The front end of a factory vehicle's lower body needs a wall round it, between the two side panels.

Datum: vehicle centre and the body's lower edge.

- Outer shape: front face at X 500, sides at Y ±375, corners cut at 45° by 52 mm. A bumper follows this shape.
- Side panels end at X 386.
- A steel beam bears on the back of the front face, with M6 threads at Y ±185, 30 mm up. The bumper's screws pass through to it, and a bump must reach the beam.
- The bumper's cable spout, 9.5 mm, passes at Y 0, 30 mm up.
- A separate lid is welded on. Its rim slopes down at 45° from the top, at 265 mm, to 257 mm on the outer face.
- The cover slides off forwards once the bumper is removed.
- Hands touch the edges.
- Build rate: 120 a year.

The bumper's screws clamp the cover to the beam, so it needs no flange under the body and can be a plain wall, open at top and bottom. One strip of 1.9 mm DC01 with four 45° bends makes the front, both cut corners and both short sides. Laser cutting and folding need no tool of their own. The inner bend radius is 4 mm.

The sides stop at X 387, a 1 mm seam from the panels. The wall is 255.7 mm high and ends where the lid's sloping rim begins, so the weld lies along the bevel and can be dressed flush.

Two 6.6 mm holes pass the bumper's M6 screws to the beam. The sheet is clamped flat between bumper and beam there, so a bump goes straight through and doesn't bend it. A 10 mm hole in the middle passes the cable spout. The long edges are broken by 0.3 mm.

The model, in CadQuery:

```python
"""Front cover."""

import math
import cadquery as cq

SKIN = 1.9
CLEAR = {3: 3.4, 4: 4.5, 5: 5.5, 6: 6.6, 8: 9, 10: 11, 12: 13.5}  # clearance holes
EDGE_BREAK = 0.3
END_X, SIDE_Y = 500, 375
SKIRT_Z, SHOULDER_Z = 35, 300
CORNER_CUT, CORNER_BEND, BEVEL = 52, 4, 8
SEAM_X, SEAM_GAP = 386, 1
BUMPER_HEIGHT = 60
BUMPER_SCREWS = [(y, SKIRT_Z + BUMPER_HEIGHT / 2) for y in (-185, 185)]
EDGE_LEAD_Z, LEAD_HOLE = SKIRT_Z + BUMPER_HEIGHT / 2, 10


def holes(d, spots):
    """Cutters through the end wall, at (y, z)."""
    return cq.Workplane("YZ", origin=(END_X - 5, 0, 0)).pushPoints(spots).circle(d / 2).extrude(10)


def end_outline(cut, inset=0):
    """The face of an end cover in plan, from seam to seam, at a depth below its outer face."""
    seam = SEAM_X + SEAM_GAP
    x, y = END_X - inset, SIDE_Y - inset
    cut -= inset * (2 - math.sqrt(2))
    return [(seam, -y), (x - cut, -y), (x, cut - y), (x, y - cut), (x - cut, y), (seam, y)]


COVER_HEIGHT = SHOULDER_Z - SKIRT_Z


def end_block(inset, radius):
    """The full block within a face of the end cover, with its bends rounded."""
    return (
        cq.Workplane("XY")
        .polyline(end_outline(CORNER_CUT, inset))
        .close()
        .extrude(COVER_HEIGHT - BEVEL - SKIN * math.sqrt(0.5))
        .edges("|Z and (not <X)")
        .fillet(radius)
    )


def end_cover_wall():
    return (
        end_block(0, CORNER_BEND + SKIN)
        .cut(end_block(SKIN, CORNER_BEND))
        .cut(holes(CLEAR[6], [(y, z - SKIRT_Z) for y, z in BUMPER_SCREWS]))
        .cut(holes(LEAD_HOLE, [(0, EDGE_LEAD_Z - SKIRT_Z)]))
    )


# The square edges on both faces of the sheet, without the short ones and those of screw holes
cover = (
    end_cover_wall()
    .edges("(|Z and <X) or ((<Z or >Z) and (not <X))")
    .chamfer(EDGE_BREAK)
)

result = cover
```
